Three of these tie the front and rear members of each drawer frame together, one at either end and one in the middle. There are three frames in a chest, so we need 18,000 a year, and one pattern must serve all positions.

The front and rear members are 18 mm thick and their facing edges are 204 mm apart. Each edge has a groove 10 mm deep and 6.2 mm wide, whose lower side is 7 mm above the frame's underside. Panels 6 mm thick lie at that same height between the cross members and must be held along their edges. At the ends of the chest, the outer cross members are glued along one side to a flat wooden face.

Top and bottom must be flush with the frame. The load is small: the panels and anything dropped on them, say 20 N. Nobody sees the part.

With 18,000 a year, the section should come off a moulder in one pass. It is maple, 50 × 18 mm, with a groove 10 mm deep and 6.2 mm wide in both edges. The middle rail holds a panel on each side. An outer one holds a panel on one side and is glued on the other, above and below its empty groove. That spares a second pattern.

The body is cut to 204 mm between shoulders. At each end a tongue 6 mm thick and 9.5 mm long enters the long members' grooves, with 0.5 mm left for glue. The tongue lies at the same height as the side grooves, so it is 30 mm wide, the wood between their floors.

No dowels or screws are needed for 20 N. The rail is left bare.

The part in CadQuery (millimetres):

```python
"""Cross rail."""

import cadquery as cq

CASE_D = 452
GROOVE_DEPTH = 10
PLAY = 0.2
TENON_L = GROOVE_DEPTH - 0.5
RAIL_T = 18
SETBACK = 26
RAIL_W, CROSS_RAIL_W = 105, 50
PLY_T, DUST_Z = 6, 7
BACK_T = 12
FRONT_RAIL_REAR = SETBACK + RAIL_W
BACK_Y = CASE_D - BACK_T
REAR_RAIL_Y = BACK_Y - RAIL_W
CROSS_SPAN = REAR_RAIL_Y - FRONT_RAIL_REAR


def mirrored(half):
    return half + [(-y, z) for y, z in reversed(half)]


def grooved_edge(y, inward):
    """A frame rail's edge from below, with the groove for tongues and dust panels."""
    low, high, floor = DUST_Z, DUST_Z + PLY_T + PLAY, y + inward * GROOVE_DEPTH
    return [(y, 0), (y, low), (floor, low), (floor, high), (y, high), (y, RAIL_T)]


CROSS_RAIL = mirrored(grooved_edge(CROSS_RAIL_W / 2, -1))


def moulded(section, length):
    """A length of a moulded section along x."""
    return cq.Workplane("YZ").polyline(section).close().extrude(length / 2, both=True)


tenons = cq.Workplane("XY", origin=(0, 0, DUST_Z)).box(
    CROSS_SPAN + 2 * TENON_L,
    CROSS_RAIL_W - 2 * GROOVE_DEPTH,
    PLY_T,
    centered=(True, True, False),
)

result = moulded(CROSS_RAIL, CROSS_SPAN).union(tenons)
```
